A gantry robot's ram slides through a box of four plates. This one is a side wall, and holds the guide blocks for one of the ram's rails. Positions (forward, up) are from the ram's centre line at the box's mid-height.

- Three blocks inside, at heights -140, 0 and 140: 60 mm wide, M8 on 40 × 40. They must line up without measuring.
- The rear plate's face is at -121, the front plate's at 112. Both are 420 mm high, with M8 at ±59 and ±177 and 8 mm dowels at ±140.
- Top edge: buffer, M8 at -12. Bottom edge: stop, M8 at -59 and -31.
- Outside: cable upright, M6 at -92 and 38, heights 95 and 165.
- Two motor cables with 22 mm plugs pass at (-81, -106).
- The lift drive on the front plate pulls with up to 11 kN vertically, 131 mm inward of this plate's middle. Its teeth then also push 4.2 kN sideways, towards this plate, at height 90.
- 30 a year.

Screws and dowels enter this plate through its edges, so they set its thickness. At 20 mm, an 8 mm hole keeps 6 mm of steel on each side. The plate is S235, 233 × 420 mm, plasma-cut and milled all round.

A rib, 10 mm wide and 3 mm high, is left standing inside, 30 mm behind the ram's centre line. The three blocks are pushed against it and so line up. Their twelve screws go in from outside with sunk heads.

If the edge screws slip, two front dowels take the lift drive's pull. At worst the upper one bears half of it, 5.5 kN, vertically and, by moments about the lower one, (11 × 131 + 4.2 × 230) / 280 = 8.6 kN sideways. Together that is 10.2 kN, and 10,200 / 50 = 204 MPa. Soft steel dowels break at about 240 MPa but yield from about 140, so they would give and let the front plate shift. These two must be hardened ones of the same size (ISO 8734), which shear at about 1,000 MPa. They enter 20 mm. All four dowel holes are reamed through the neighbouring plates on the squared box, 0.02 mm under size here, so the dowels stay in this plate when the box is opened. A 40 mm hole passes the plugs one at a time. Two spare M10 threads are also there.

The part in CadQuery (millimetres):

```python
"""Near side plate, lying flat: X is forward, Y is up, and the inside face is at Z = 0."""

import cadquery as cq

THICK = 20
PAD = 12
RIB_W, RIB_H = 10, 3  # reference edge for the guide blocks on the faced plates
PITCH = {5: 0.8, 6: 1, 8: 1.25, 10: 1.5, 12: 1.75, 16: 2, 20: 2.5}
CLEARANCE = {5: 5.5, 6: 6.6, 8: 9, 10: 11, 12: 13.5, 16: 17.5}
RECESS = {6: (11, 7), 8: (14, 9), 10: (18, 11)}  # counterbores for ISO 4762
PRESS = 0.02  # a dowel's tight hole is reamed so much under its size


def grid(dx, dy, x=0, y=0):
    return [(x + i * dx / 2, y + j * dy / 2) for i in (-1, 1) for j in (-1, 1)]


COLUMN_TOP = 1810
RUNWAY_H = 200
RUNWAY_Z = COLUMN_TOP + 2 * THICK
RUNWAY_TOP = RUNWAY_Z + RUNWAY_H
RAIL_30, RAIL_25 = (28, 26, 8, 80, 12), (23, 22, 6, 60, 9)
X_BLOCK, Y_BLOCK, Z_BLOCK = (RAIL_30, 45, 60, 93, 120, 60, 40, 70), (RAIL_25, 40, 48, 79, 105, 50, 35, 0), (RAIL_30, 45, 60, 70, 97, 40, 40, 0)
RACK = 29
RACK_GAP = 3  # between a rack and the plate that passes over it
CARRIAGE_Z = RUNWAY_TOP + PAD + X_BLOCK[1]
SHOE_T = 37
BRIDGE, BRIDGE_X = 200, 530
BRIDGE_BOTTOM = CARRIAGE_Z + THICK + SHOE_T
BRIDGE_Z = BRIDGE_BOTTOM + BRIDGE / 2
BRIDGE_FRONT = BRIDGE_X + BRIDGE / 2
RACK_PAD = 20
Y_PINION = (110, BRIDGE_Z - 10)
SADDLE_X = BRIDGE_FRONT + PAD + Y_BLOCK[1]
RAM_X = 823
RAM_D = 120
BOX_Z, BOX_H = 2360, 420
BOX_REAR, BOX_FRONT = SADDLE_X + THICK, RAM_X + RAM_D / 2 + RACK_PAD + RACK + RACK_GAP
BOX_SCREW_Z, BOX_DOWEL_Z = (-177, -59, 59, 177), (-140, 140)
MOTOR_CABLE_HOLE = 40
Y_CABLE_X = 742
Z_BLOCKS = (-140, 0, 140)
TOP_BUFFER_X = 12
LIFT_STOP_X = -45
LIFT_STOP_SCREWS = [(-14, 0), (14, 0)]
Z_BEND = (796, 295, 3370)
UPRIGHT_Z = 2435
TAB_H = 110
TAB_SCREWS = grid(130, 70, 0, TAB_H / 2)


def block_screws(block, x=0, y=0):
    return grid(block[5], block[6], x, y)


def moved(points, x, y):
    return [(u + x, v + y) for u, v in points]


X, Y, Z = cq.Vector(1, 0, 0), cq.Vector(0, 1, 0), cq.Vector(0, 0, 1)


def at(x, y, z, along=X, up=Z):
    return cq.Workplane(cq.Plane((x, y, z), along, up))


def drilled(body, face, points, d, depth=None):
    return body.copyWorkplane(face).pushPoints(points).hole(d, depth)


def counterbored(body, face, points, screw):
    return body.copyWorkplane(face).pushPoints(points).cboreHole(CLEARANCE[screw], *RECESS[screw])


def blind(body, face, points, d, depth):
    """A blind thread; the drill goes deeper and leaves its point."""
    core = round(d - PITCH[d] + 0.01, 1)
    floor = depth + 3
    tool = (
        cq.Workplane("XZ")
        .polyline([(0, 0), (d / 2, 0), (d / 2, -depth), (core / 2, -depth), (core / 2, -floor), (0, -floor - 0.3 * core)])
        .close()
        .revolve(360, (0, 0, 0), (0, 1, 0))
        .val()
    )
    return body.cut(face.pushPoints(points).eachpoint(lambda loc: tool.moved(loc), True))


Z_BLOCK_SCREWS = [p for z in Z_BLOCKS for p in block_screws(Z_BLOCK, 0, z)]

outside = at(0, 0, THICK)
rear, front = at(BOX_REAR - RAM_X, 0, THICK / 2, Y, -X), at(BOX_FRONT - RAM_X, 0, THICK / 2, Y, X)

part = cq.Workplane("XY", origin=(BOX_REAR - RAM_X, 0, 0)).box(
    BOX_FRONT - BOX_REAR, BOX_H, THICK, centered=(False, True, False)
)
rib = cq.Workplane("XY", origin=(-Z_BLOCK[2] / 2 - RIB_W, 0, -RIB_H)).box(
    RIB_W, BOX_H, RIB_H, centered=(False, True, False)
)
part = part.union(rib)

part = counterbored(part, outside, Z_BLOCK_SCREWS, 8)
for edge in (rear, front):
    part = blind(part, edge, [(z, 0) for z in BOX_SCREW_Z], 8, 17)
part = drilled(part, rear, [(z, 0) for z in BOX_DOWEL_Z], 8 - PRESS, 15)  # reamed through the rear plate
part = blind(part, at(-TOP_BUFFER_X, BOX_H / 2, THICK / 2, X, Y), [(0, 0)], 8, 13)
part = blind(part, at(LIFT_STOP_X, -BOX_H / 2, THICK / 2, X, -Y), LIFT_STOP_SCREWS, 8, 16)
part = drilled(part, front, [(z, 0) for z in BOX_DOWEL_Z], 8 - PRESS, 23)  # reamed through the front plate
part = drilled(part, outside, [(Y_CABLE_X - RAM_X, Y_PINION[1] - BOX_Z)], MOTOR_CABLE_HOLE)
part = drilled(part, outside, moved(TAB_SCREWS, Z_BEND[0] - RAM_X, UPRIGHT_Z - BOX_Z), 6)
part = drilled(part, outside, [(42, -62), (42, -94)], 10)  # two spare threads

result = part
```
